The shaft joins rotor bell, propeller and bearings in a drone motor that turns anticlockwise, seen from above, at up to 8,500 rpm with 12 N of upward thrust and 0.2 N m. Heights are from the motor's mounting face. Two bearings of 4 mm bore sit at 0 to 4 and 13.5 to 17.5 mm; a spring washer on the upper one needs a shoulder at 18.0 mm, and a DIN 6799 clip for a 3.2 mm groove must bear under the lower one. The bell has a 6 mm bore from 19.5 to 26.5 mm. The propeller's 6 mm bore runs from 26.8 to 32 mm, and an M6 nut with 7 mm of thread, tightened to 1 N m, sits on top. Drag must tighten that nut. Dew is usual; 200 a year.

Bearings, bell and propeller must all run on one axis, so the shaft is turned as a single piece of stainless 303 and ground at the fits.

The journal is 3.99 mm and slides into both bearings by hand. The spring washer keeps the clip in its groove against the lower bearing, which takes the thrust. Above the shoulder, a 7.5 mm collar stops the bell at 19.5 mm. The bell presses on a 6.02 mm seat.

Next comes a 5.98 mm land that centres the propeller over 3 mm. The M6 thread runs from 31.7 to 37.5 mm, so it starts just inside the propeller and the nut can clamp fully. It is right-handed, because drag on an anticlockwise propeller then tightens the nut.

A 4.6 mm relief under the thread gives the tool its run-out. Tightening to 1 N m pulls about 830 N, or 50 MPa in that neck.

The model, in build123d:

```python
"""Right-hand shaft."""

from build123d import *

TUBE_H = 18.3
LIP_T = 0.8
BEARING = (4, 9, 4)
JOURNAL_D = BEARING[0] - 0.01
WAVE_GAP = 0.5
BELL_TOP = 25
BELL_HUB_Z = 19.5
DRIVER = (10, 4, 1.5)
STUD_D, SHAFT_TOP, SHAFT_END, SHAFT_THREAD, CLIP_GROOVE = 6, 37.5, -1.7, 5.8, (3.2, 0.65)
SHAFT_STEP, SHAFT_COLLAR, SHAFT_SEAT, SHAFT_LAND, THREAD_RELIEF = 5.6, (7.5, 0.8), 6.02, 5.98, (4.6, 1.6)  # the propeller's reamed bore sits on the land


def turned(*profile):
    """Revolves an outline of (diameter, z) about Z."""
    with BuildSketch(Plane.XZ) as half:
        Polygon(*((d / 2, z) for d, z in profile), align=None)
    revolve(half.sketch, axis=Axis.Z)


BEARING_TOP = TUBE_H - LIP_T

d, (groove, wide), (collar, thick), (relief, run_out) = JOURNAL_D, CLIP_GROOVE, SHAFT_COLLAR, THREAD_RELIEF
shoulder, land, thread = BEARING_TOP + WAVE_GAP, BELL_TOP + DRIVER[2], SHAFT_TOP - SHAFT_THREAD
with BuildPart() as shaft:
    turned((0, SHAFT_END), (d - 0.6, SHAFT_END), (d, SHAFT_END + 0.3), (d, -wide), (groove, -wide), (groove, 0), (d, 0), (d, shoulder), (SHAFT_STEP, shoulder),
           (SHAFT_STEP, BELL_HUB_Z - thick), (collar, BELL_HUB_Z - thick), (collar, BELL_HUB_Z), (SHAFT_SEAT, BELL_HUB_Z), (SHAFT_SEAT, land), (SHAFT_LAND, land),
           (SHAFT_LAND, thread - run_out - 0.3), (SHAFT_LAND - 0.4, thread - run_out), (relief, thread - run_out), (relief, thread),
           (STUD_D, thread), (STUD_D, SHAFT_TOP - 0.6), (STUD_D - 1.2, SHAFT_TOP), (0, SHAFT_TOP))

result = shaft.part
```
